The grip of a hand-worn toy holds a gear drive, open below. A cover must close it and carry the drive. From the grip's middle, x runs across, y rearward and z up, in mm; the joint is z = 0.

- The upper half is a tube of radius 13, closed here from x = −55 to 55. In front it carries a grip 60 wide that reaches y = −52.5, with a gap for the paddle before y = −39.2, between x = ±23.3. Behind, a palm rest reaches y = 21. The upper half has threads for 2.6 × 8 mm screws at (±22, −31) and (±24, 14).
- Two gears, 21 across, have their undersides at z = −10.3. They turn on posts at (±16, −13.4), whose 5.7 mm ends reach z = −11.8.
- A rack slides 12.25 rearward. Its underside is at −10.3, and at −16.5 under the paddle's gear (y = −45), over a width of 10. Its rear end rests at y = −9.2.
- The gear presses the rack down with 34 N.
- A 4 mm paddle shaft lies at y = −45, z = 0, held outside x = ±23. Two 5 mm rods slide along the x axis, guided at x = ±35. The gears drive them by toothed rings, 11.2 across, which at rest begin at x = ±2.4.
- Fingers wrap round it. 60,000 a year.

Since the cover also carries the drive, its inside follows the moving parts with small gaps. ABS, injection-moulded with walls of about 1.6 mm, does this in one piece and one pull.

- **Rack.** A shelf at z = −16.65 lies under the paddle's gear, where the 34 N presses down, and a central rib carries the rear. Both leave 0.15 mm. The shelf stands out from the front wall, 13 wide and 1.6 thick. If it were plain, 34 N at 6 mm from the wall would stress it to 37 N/mm², close to ABS's yield of about 40. So it has a cheek along each side edge, 1 mm thick and standing 6 mm above the shelf at the wall, sloping down toward the shelf's front. Each runs on through the wall and slopes down to the floor 10 mm behind it, or the floor there, also 1.6 thick, would be left to take the bending. The two bring the stress at the wall to about 7.6 N/mm², and clear the rack by 0.3 mm. A cross wall lets the rack travel 13.45 mm, 1.2 mm past its stroke, so it never cuts the stroke short. The wall ends at z = −4. As high as the rack's top, at z = −3.3, its edge would cut 0.07 mm into the rods' toothed rings; at −4 it clears them by almost 0.4 mm and still stops the rack.
- **Gears.** Two pillars hold them up with 0.15 mm of play. Sockets of 5.85 mm in the pillars take the ends of the gear posts. These steady the posts and also locate the cover, so it needs no dowels.
- **Shaft and rods.** Half bores of 4.3 and 5.3 mm close their bearings, with 0.3 mm of play.

Four screws sit in wells, with their heads out of the fingers' way.

CAD program (FreeCAD, mm):

```python
"""Grip floor. Built upside down, with z pointing down from the joint; the last step mirrors it into place."""

import math
import FreeCAD as App
import Part
from FreeCAD import Vector

WALL = 1.6
RIB = 1.2
DRAFT, LEAST_DRAFT = 1.0, 0.7
PLAY = 0.3
DOWEL_LENGTH = 2.8
AXLE_D = 4.0
REACH = 120  # length of cutters that run out of a piece
CLEAR_D, WELL_D, SEAT = 2.9, 5.4, 1.6
MODULE = 1.0
GRIP_MODULE = 1.5
RACK_TIP = 0.8
PINION_TEETH = 12
TRANSFER_TEETH = 12
TUBE_R, SLEEVE_FROM, GRIP_HALF, GRIP_FRONT = 13, 55, 30, -39.2
GRIP_SCREWS = [(x * s, y) for s in (1, -1) for x, y in ((22, -31), (24, 14))]
PADDLE_Y = -45
PADDLE_HALF = 23
RINGS_R = 4.4
STEM_R = 2.5
GUIDE_X = 34.5
TRANSFER_X = 16
TRANSFER_LOW = -10.3
TRANSFER_POST_D = 6
RACK_TOP, RACK_ENDS, KEEL_HALF, KEEL_LOW = -3.3, (-37.4, -9.2), 5, -16.5
ARM_SWING = 117
OVERTRAVEL = 1.2
TOP = App.Placement()
SIDE = App.Placement(Vector(0, 0, 0), App.Rotation(Vector(1, 1, 1), 120))  # u along y, v along z


def bearing(a, b):
    return math.atan2(b[1] - a[1], b[0] - a[0])


TRANSFER_R = GRIP_MODULE * TRANSFER_TEETH / 2
TRANSFER_GEAR, STROKE = (TRANSFER_X, -RINGS_R - TRANSFER_R), math.radians(ARM_SWING) * MODULE * PINION_TEETH / 2  # of rack and rods alike


def box(u0, u1, v0, v1, r=0):
    return [(u0, v0, r), (u1, v0, r), (u1, v1, r), (u0, v1, r)]


def beside(before, at, after, by):
    """The mitre point at a corner of a line that runs `by` to the left."""
    a, b = bearing(before, at), bearing(at, after)
    k = by / (1 + math.cos(a - b))
    return at[0] - k * (math.sin(a) + math.sin(b)), at[1] + k * (math.cos(a) + math.cos(b))


def inset(points, by):
    corners = list(zip(points[-1:] + points[:-1], points, points[1:] + points[:1]))
    way = math.copysign(1, sum(a[0] * b[1] - a[1] * b[0] for a, b, _ in corners))
    moved = []
    for a, b, c in corners:
        bulge = math.copysign(1, way * math.sin(bearing(b, c) - bearing(a, b)))
        r = max(b[2] - by * bulge, 0) if b[2:] and b[2] else 0
        moved.append((*beside(a, b, c, by * way), r))
    return moved


def outline(points, on=TOP, level=0):
    """A wire through corners (u, v) or (u, v, radius)."""
    at, runs = [on.multVec(Vector(p[0], p[1], level)) for p in points], []
    for k, p in enumerate(points):
        r = p[2] if p[2:] else 0
        if not r:
            runs.append([at[k]])
            continue
        back = (at[k - 1] - at[k]).normalize()
        ahead = (at[(k + 1) % len(at)] - at[k]).normalize()
        half = back.getAngle(ahead) / 2
        middle = (back + ahead).normalize()
        runs.append([at[k] + back * (r / math.tan(half)), at[k] + middle * (r / math.sin(half) - r),
                     at[k] + ahead * (r / math.tan(half))])
    edges = []
    for run, following in zip(runs, runs[1:] + runs[:1]):
        if run[1:]:
            edges.append(Part.Arc(*run).toShape())
        if (run[-1] - following[0]).Length > 1e-6:
            edges.append(Part.LineSegment(run[-1], following[0]).toShape())
    return Part.Wire(edges)


def prism(points, start, end, draft=DRAFT):
    """The outline at height start, extruded to end and narrowing by the draft."""
    by = abs(end - start) * math.tan(math.radians(draft))
    return Part.makeLoft([outline(points, TOP, start), outline(inset(points, by), TOP, end)], True, True)


def bar(points, start=-REACH, end=REACH, on=SIDE):
    return Part.Face(outline(points, on, start)).extrude(on.Rotation.multVec(Vector(0, 0, end - start)))


def post(at, d, start, end, draft=DRAFT):
    """A round boss or hole, d across at start and narrowing toward end."""
    length = abs(end - start)
    return Part.makeCone(d / 2, d / 2 - length * math.tan(math.radians(draft)), length,
                         Vector(at[0], at[1], start), Vector(0, 0, math.copysign(1, end - start)))


def rod(y, d, start, end):
    """A cylinder along x, with its axis in the joint."""
    return Part.makeCylinder(d / 2, end - start, Vector(end, y, 0), Vector(-1, 0, 0))


def turned(profile, at):
    """The profile (radius, height) revolved about the vertical through at."""
    points = [Vector(at[0] + r, at[1], z) for r, z in profile]
    return Part.Face(Part.makePolygon(points + points[:1])).revolve(Vector(at[0], at[1], 0), Vector(0, 0, 1), 360)


def half_round(r, start, end):
    """The upper half of a cylinder along x."""
    half = Part.makeCylinder(r, end - start, Vector(0, 0, start), Vector(0, 0, 1), 180)
    return half.transformed(SIDE.toMatrix())


def paired(solids):
    return [s for solid in solids for s in (solid, solid.mirror(Vector(0, 0, 0), Vector(1, 0, 0)))]


def screw_boss(at, top):
    """The boss of a half shell that parts at z = 0 and reaches up to top, around the well of a screw's head."""
    return post(at, WELL_D + 2 * RIB, -2, top, -LEAST_DRAFT)


def screw_holes(at, top):
    return [post(at, WELL_D, SEAT, top, -LEAST_DRAFT), Part.makeCylinder(CLEAR_D / 2, 3, Vector(at[0], at[1], -1))]


def tube_shell(by=0):
    """The outside of a half of the cross tube and its grip, or, by a wall smaller, the room in it."""
    ear, floor = [(PADDLE_Y - 7.5 + by, -8), (PADDLE_Y - 7.5 + by, 7.5 - by, 7.4 - by)], WALL + 0.2 - KEEL_LOW
    back = [(-43.6, 7.6 - by), (-40 + by, floor - by), (-21, floor - by, 20), (-5, 12.6 - by)]
    grip = prism(box(-GRIP_HALF + by, GRIP_HALF - by, GRIP_FRONT + by if by else -60, -1), 0, 20).common(
        bar(ear + back + [(0, 12.6 - by), (0, -8)]))
    top = 11.5 - by
    palm = prism(inset([(-46, 0), (-36, 21, 8), (36, 21, 8), (46, 0)], by), 0, top)
    palm = palm.makeFillet(5 - by, [e for e in palm.Edges if e.BoundBox.ZMin > top - 0.01])
    return [half_round(TUBE_R - by, -SLEEVE_FROM - 3, SLEEVE_FROM + 3), grip, palm]


def paddle_room():
    """The gap for the paddle, and the bearings of its shaft in the ears."""
    gap = box(-PADDLE_HALF - 0.3, PADDLE_HALF + 0.3, -60, GRIP_FRONT)
    hollow = prism(box(PADDLE_HALF + 2.2, GRIP_HALF - WALL, PADDLE_Y - 9, GRIP_FRONT - 0.1), -1, 9).common(
        bar([(PADDLE_Y - 5.9, -8), (PADDLE_Y - 5.9, 5.9, 5.8), (GRIP_FRONT + 2, 6.2), (GRIP_FRONT + 2, -8)]))
    return [prism(gap, -0.1, 20, draft=-LEAST_DRAFT),
            *paired([hollow, rod(PADDLE_Y, AXLE_D + PLAY, PADDLE_HALF, PADDLE_HALF + 3)])]


def tube_ribs():
    """Guides for the rods, and walls behind their toothed rings."""
    wall = prism(box(GUIDE_X - 0.1, GUIDE_X + 1.9, -22, 9), 17, -2, draft=LEAST_DRAFT)
    crest = RINGS_R + RACK_TIP * GRIP_MODULE
    backing = prism(box(TRANSFER_X - 7, TRANSFER_X + 7, crest, crest + 1.9), 13, -2, draft=LEAST_DRAFT)
    return paired([backing, wall])


start = -SLEEVE_FROM + 0.1
end = SLEEVE_FROM - 0.1

deep, keel, rack_end = 0.15 - TRANSFER_LOW, 0.15 - KEEL_LOW, RACK_ENDS[1] + STROKE + OVERTRAVEL
seat = (TRANSFER_POST_D - 0.15) / 2
stop_top = 0.7 - RACK_TOP  # keeps the rack's stop clear of the rods' toothed rings
runners = [prism(box(-0.9, 0.9, -14, rack_end + 1), 18, deep),
           prism(box(-5, 5, rack_end, rack_end + 1.8), 14, stop_top),
           *paired([post(TRANSFER_GEAR, TRANSFER_POST_D + 3.4, 18, deep),
                    prism(box(2.4, 4, rack_end + 1, rack_end + 8), 14, stop_top)])]
# stiffens the shelf's side edge, and runs on through the front wall to the floor
cheek = prism(box(KEEL_HALF + 0.3, KEEL_HALF + 1.4, PADDLE_Y - 2, GRIP_FRONT + 14), keel + 1, keel - 7, draft=LEAST_DRAFT).common(
    bar([(PADDLE_Y - 1, keel + 0.5), (GRIP_FRONT, keel - 6), (GRIP_FRONT + 2, keel - 6), (GRIP_FRONT + 13, keel + 0.5)]))

tube, *others = tube_shell()
shell = tube.multiFuse(others).removeSplitter()
kept = tube_ribs() + [screw_boss(p, 20) for p in GRIP_SCREWS] + runners
for room in tube_shell(WALL):
    shell = shell.cut(room.cut(kept)).removeSplitter()

shell = shell.cut([
    *paddle_room(),
    prism(box(-KEEL_HALF - 0.45, KEEL_HALF + 0.45, GRIP_FRONT - 6, GRIP_FRONT + 4), -1, keel),
    *(h for p in GRIP_SCREWS for h in screw_holes(p, 22)),
    *paired([rod(0, 2 * STEM_R + PLAY, GUIDE_X - 1, GUIDE_X + 3),
             turned([(0, deep - 1), (seat + 0.4, deep - 1), (seat + 0.4, deep), (seat, deep + 0.4), (seat, deep + 3), (0, deep + 3)],
                    TRANSFER_GEAR)]),
]).removeSplitter()

# a shelf with two cheeks carries the rack under the paddle's gear
shelf = bar(box(-KEEL_HALF - 1.5, KEEL_HALF + 1.5, PADDLE_Y - 1.5, GRIP_FRONT + 1, 0.5), keel, keel + WALL, TOP)
shell = shell.multiFuse([shelf, *paired([cheek])]).removeSplitter()
shell = shell.common(prism(box(start, end, -70, 40), -DOWEL_LENGTH - 0.5, 22, draft=DRAFT)).removeSplitter()

result = shell.mirror(Vector(0, 0, 0), Vector(0, 0, 1))
Part.show(result)
```
